A mains charger hangs on the side wall inside an outdoor battery cabinet; its housing must keep fingers off 230 V, let warm air out, take an earth stud and carry a 2.3 kg heat sink. From the middle of the wall plate (x toward the cabinet's back, y up, z off the wall), that plate is 317 wide and 2 thick, with M4 threads in its side flanges at y 0, z 12. The sink, 220 x 238 mm, lies at z 48 around x 45, y 19, with M4 threads 100 to each side; a 45 W transistor module, 57 x 63 mm, must touch it at its middle, and four board pillars, 5.5 across flats, reach it at x -55 and 145, y -89 and 109. An M20 mains inlet enters from above at x -110, z 28, and an output block's neck, 46 x 12 mm, along z at x 124, y -114. We build 300 a year.

One folded pan does the whole job: 321 x 280 mm, with walls 46 mm deep that end level with the wall plate's inner face. It is 1.5 mm DC01, cut by laser and bent, because 300 a year pay for no press tool; steel also lets the earth stud be welded on before the powder coat.

The face has a window of 61 x 67 mm, so the module lies straight on the sink. Without it, 45 W would have to cross painted sheet. Four 8 mm holes let the board's pillars through to the sink, and two of 4.5 mm take its screws. Powder coat under the sink and under those screws' heads would part the sink from the earthed case, and a fault in the module could then make it live. So a ring 10 mm across round both screw holes, on the inside, is masked before coating, as are the earth stud and its flange. The screws' heads, 8 mm across, then bear on bare steel and earth the sink through its threads. The sink is painted too, so its designer is asked to keep paint out of both M4 threads. The output block snaps into an opening of 46.2 x 12.2 mm, and the inlet has a 20.3 mm hole.

Each side wall has 30 slots, 22 x 3.5 mm, too narrow for a finger. A 4.5 mm hole in each side wall meets the plate's threads. The walls stand 318 mm apart inside, which gives the plate 0.5 mm a side. A case 320 mm wide would have 317 mm inside, just the plate's width, and leave nothing for the powder coat or for scatter in the bends. The screws draw the walls in.

The part in FreeCAD (millimetres):

```python
"""Charger case."""

import FreeCAD as App
import Part
from FreeCAD import Vector

SHEET, THIN = 2, 1.5
CORNER_GAP = 0.2  # between flanges that meet
POWER_MODULE = (63, 57, 10, 53, 4, 4)
CHARGER = (321, 280, 48)  # leaves the wall plate, 317 wide, 0.5 on each side
CHARGER_SCREW_Z, CHARGER_INLET, CHARGER_SINK_AT, CHARGER_SINK_SCREWS = 12, (-110, 28), (45, 19), [(-100, 0), (100, 0)]
CHARGER_BLOCK_AT = (124, -114)
CHARGER_NECK = (46, 12)
CHARGER_POSTS = [(x, y) for x in (-100, 100) for y in (-90, 108)]
CHARGER_POST_HOLES = [(x, -y) for x, y in CHARGER_POSTS]  # as seen from the sink
X, Y, Z = Vector(1, 0, 0), Vector(0, 1, 0), Vector(0, 0, 1)
SIDES = (-1, 1)


def block(centre, w, h, start, end):
    """A box from z = start to z = end, centred in x and y."""
    return Part.makeBox(w, h, end - start, Vector(centre[0] - w / 2, centre[1] - h / 2, start))


def trough(w, length, start, end, r):
    """A block along y with its two lower long edges rounded."""
    body = block((0, 0), w, length, start, end)
    edges = [e for e in body.Edges if abs(e.CenterOfMass.z - start) < 1e-6 and abs(e.CenterOfMass.y) < 1e-6]
    return body.makeFillet(r, edges)


def folded(w, length, deep, t):
    """A sheet t thick along y with both sides folded up. Its bends have an inside radius of t."""
    return trough(w, length, 0, deep, 2 * t).cut(trough(w - 2 * t, length, t, deep + t, t))


def slot(y, z, length, w, start, end):
    """An upright slot, extruded along x."""
    r, half = w / 2, length / 2
    a, b = Vector(start, y + r, z - half + r), Vector(start, y + r, z + half - r)
    c, d = Vector(start, y - r, z + half - r), Vector(start, y - r, z - half + r)
    outline = Part.Wire([
        Part.LineSegment(a, b).toShape(),
        Part.Arc(b, Vector(start, y, z + half), c).toShape(),
        Part.LineSegment(c, d).toShape(),
        Part.Arc(d, Vector(start, y, z - half), a).toShape(),
    ])
    return Part.Face(outline).extrude(X * (end - start))


def holes(bases, d, way):
    return [Part.makeCylinder(d / 2, way.Length, base, way) for base in bases]


def pan(w, h, deep, t):
    """A sheet on z = 0 with four flanges folded up, relieved at the corners."""
    along_y = folded(w, h - 4 * t, deep, t)
    along_x = folded(h, w - 4 * t, deep, t).rotated(Vector(), Z, 90)
    flanges = [block((s * (w - t) / 2, 0), t, h - 2 * (t + CORNER_GAP), 2 * t, deep) for s in SIDES]
    flanges += [block((0, s * (h - t) / 2), w - 2 * (t + CORNER_GAP), t, 2 * t, deep) for s in SIDES]
    return along_y.multiFuse([along_x] + flanges).removeSplitter()


def row(count, pitch, middle=0):
    return [middle + (k - (count - 1) / 2) * pitch for k in range(count)]


def shifted(points, by):
    return [(u + by[0], v + by[1]) for u, v in points]


w, h, top = CHARGER
part = pan(w, h, top - SHEET, THIN).rotated(Vector(), X, 180).translated(Z * top)

grille = [y for middle in row(10, 26) for y in row(3, 7, middle)]
part = part.cut([slot(y, 29, 22, 3.5, -w, w) for y in grille])
part = part.cut(holes([Vector(-w, 0, CHARGER_SCREW_Z)], 4.5, X * (2 * w)))
part = part.cut(holes([Vector(CHARGER_INLET[0], 0, CHARGER_INLET[1])], 20.3, Y * h))  # gland hole M20

# Before coating, mask a ring 10 across round both sink screws, on the inside, and the earth stud with its flange
sink_screws = [Vector(x, y, top - THIN) for x, y in shifted(CHARGER_SINK_SCREWS, CHARGER_SINK_AT)]
post_holes = [Vector(x, y, top - THIN) for x, y in shifted(CHARGER_POST_HOLES, CHARGER_SINK_AT)]
part = part.cut(holes(sink_screws, 4.5, Z * THIN) + holes(post_holes, 8, Z * THIN))

window = block(CHARGER_SINK_AT, POWER_MODULE[1] + 4, POWER_MODULE[0] + 4, top - THIN, top)
corners = [e for e in window.Edges if abs(e.CenterOfMass.z - (top - THIN / 2)) < 1e-6]
part = part.cut(window.makeFillet(3, corners))  # the module lies on the sink
part = part.cut(block(CHARGER_BLOCK_AT, CHARGER_NECK[0] + 0.2, CHARGER_NECK[1] + 0.2, top - THIN, top))

result = part
Part.show(result)
```
